An arm is clamped on the end of a 35 mm shaft by taper rings, and this piece presses them together. Measure from the arm's underside. The arm has a 40 mm bore from below; the rings fill the space between it and the shaft, starting 3 mm up. The shaft ends 2 mm up and has an M12 thread in its end.

One M12 socket screw, tightened to 100 N m, pulls your piece upward. All of its force must reach the rings, and none the arm or the shaft's end, even after the rings have settled a little. Chips and coolant reach it. 400 a year.

At 100 N m an M12 screw pulls about 100/(0.2 × 0.012) = 42 kN, and that sets the material. Under the screw's head the pressure is about 340 MPa, and at the tip of the nose, inside its chamfer, 42 kN on 193 mm² is 218 MPa. Mild steel yields at 235 MPa, so I turn the cap from 42CrMo4 and blacken it.

A nose of 39.8 mm enters the arm's bore and meets the rings 3 mm up. It is hollowed to 35.5 mm, so the shaft's end stands inside it with 2 mm to spare. The 50 mm flange stops 1 mm short of the arm. Those two gaps let the rings settle while the screw still pulls on nothing else.

The screw's head sits in a 19 mm counterbore, 7 mm deep, with 12 mm of steel between it and the hollow.

CAD program (build123d, mm):

```python
"""Clamp cap."""

from build123d import *

RIGHT = (1, 0, 0)
UP = (0, 0, 1)
DOWN = (0, 0, -1)
HIGH = (Align.CENTER, Align.CENTER, Align.MAX)
CUT = Mode.SUBTRACT


def at(x, y, z, way=UP):
    """A place whose z axis points along way."""
    return Location(Plane((x, y, z), x_dir=UP if abs(way[0]) == 1 else RIGHT, z_dir=way))


def within(frames, places):
    frames, places = [p if isinstance(p, list) else [p] for p in (frames, places)]
    return [frame * place for frame in frames for place in places]


HERE = Pos(0, 0, 0)


def rounded(outline):
    """A polygon; a corner with a third number is rounded to that radius."""
    with BuildSketch(mode=Mode.PRIVATE) as section:
        Polygon(*[corner[:2] for corner in outline], align=None)
        for u, v, radius in (corner for corner in outline if len(corner) == 3):
            fillet(section.vertices().sort_by_distance((u, v, 0))[0], radius)
    return section.sketch


def turned(outline, axis=Axis.Z, mode=Mode.ADD):
    """Revolves an outline of (radius, height)."""
    revolve((Plane.XZ if axis == Axis.Z else Plane.XY) * rounded(outline), axis, mode=mode)


def stepped(start, *steps, bore=0, lead=0.5, mode=Mode.ADD):
    """Turns a shaft along z from start, by steps of (diameter, end), with chamfered ends."""
    outline, z = [], start
    for d, end in steps:
        outline += [(d / 2, z), (d / 2, end)]
        z = end
    first, last = outline[0][0], outline[-1][0]
    if lead:
        outline = [(first - lead, start), (first, start + lead), *outline[1:-1], (last, z - lead), (last - lead, z)]
    turned([(bore / 2, start), *outline, (bore / 2, z)], mode=mode)


def bore(places, d, depth):
    with Locations(*within(HERE, places)):
        Cylinder(d / 2, depth, align=HIGH, mode=CUT)


with BuildPart() as cap:
    stepped(-19, (28, -10), (50, -1), (39.8, 3))
    bore(Pos(0, 0, 3), 35.5, 3)
    bore(HERE, 13, 19)
    bore(at(0, 0, -19, DOWN), 19, 7)

result = cap.part
```
